- Eight pipetting probes hang on upright guide plates. One is fixed; each of the others slides along a round rod and could swing about it. This part keeps them upright.
- Datum: middle and foot of the plates. The plates slide on rods at x = -11.5 mm, z = 5.5 or 18.5 mm. This part passes through reamed 6.03 mm holes at x = -11.5 mm, z = 144 mm.
- It spans two end plates that stand 165 mm apart. Each is 6 mm thick and has a 3.4 mm hole on this axis.
- Seven of the plates slide, by up to 77 mm.
- Each probe may push up with 20 N at x = 0, all eight at once.
- Indoors at 15 to 30 °C, above open liquids.
- 200 a year.

The rod only has to stop rotation, so it must not compete with the sliding rods for position. I made it 5.9 mm in diameter, 0.13 mm under the holes. M3 threads in both ends take screws through the 3.4 mm holes, which let the rod shift 0.2 mm and settle in line before it is tightened.

Load is small. A 20 N push, 11.5 mm beside the sliding rod, gives 20 x 11.5 / 125.5 = 1.8 N here. Seven sliding plates make 13 N. Even with all of it at mid-span and free ends, the rod bends 13 x 165³ / (48 x 193,000 x 59.5) = 0.1 mm.

It is turned from stainless 304, which needs no plating that the plates could wear off. The squared ends, 165 mm apart, also hold the end plates at their distance on this side.

CAD program (build123d, mm):

```python
"""Steady rod, drawn on its own axis: here z runs along the rod from one end, and not up the plates."""

from build123d import *

Z = Vector(0, 0, 1)
CUT = Mode.SUBTRACT
PITCH = {2: 0.4, 2.5: 0.45, 3: 0.5, 4: 0.7, 5: 0.8, 6: 1, 6.35: 0.907, 8: 1.25}
GUIDE_T = 9
STEADY_D = 5.9
GUIDE_BUSH_L = 25
WIDE_PITCH = 20
HEAD_FRONT = -GUIDE_T / 2
HEAD_BACK = 7 * WIDE_PITCH - GUIDE_T / 2 + GUIDE_BUSH_L


def rounds(points, way, d, length, mode=CUT):
    """Cylinders that start on a face whose normal is way, and run into it."""
    with Locations(*[Plane(p, z_dir=way) for p in points]):
        Cylinder(d / 2, length, align=(Align.CENTER, Align.CENTER, Align.MAX), mode=mode)


def tap(points, way, d, depth, floor=0, pitch=0):
    """A thread, coarse unless a pitch is given, and the core hole under it: three pitches more, or down to a flat floor."""
    rounds(points, way, d, depth)
    rounds(points, way, core(d, pitch), floor or depth + 3 * (pitch or PITCH[d]))


def core(d, pitch=0):
    return round((d - (pitch or PITCH[d])) * 20) / 20


length = HEAD_BACK - HEAD_FRONT
with BuildPart() as rod:
    rounds([Z * length], Z, STEADY_D, length, Mode.ADD)
    for z, way in ((0, -Z), (length, Z)):
        tap([Z * z], way, 3, 8)

result = rod.part
```
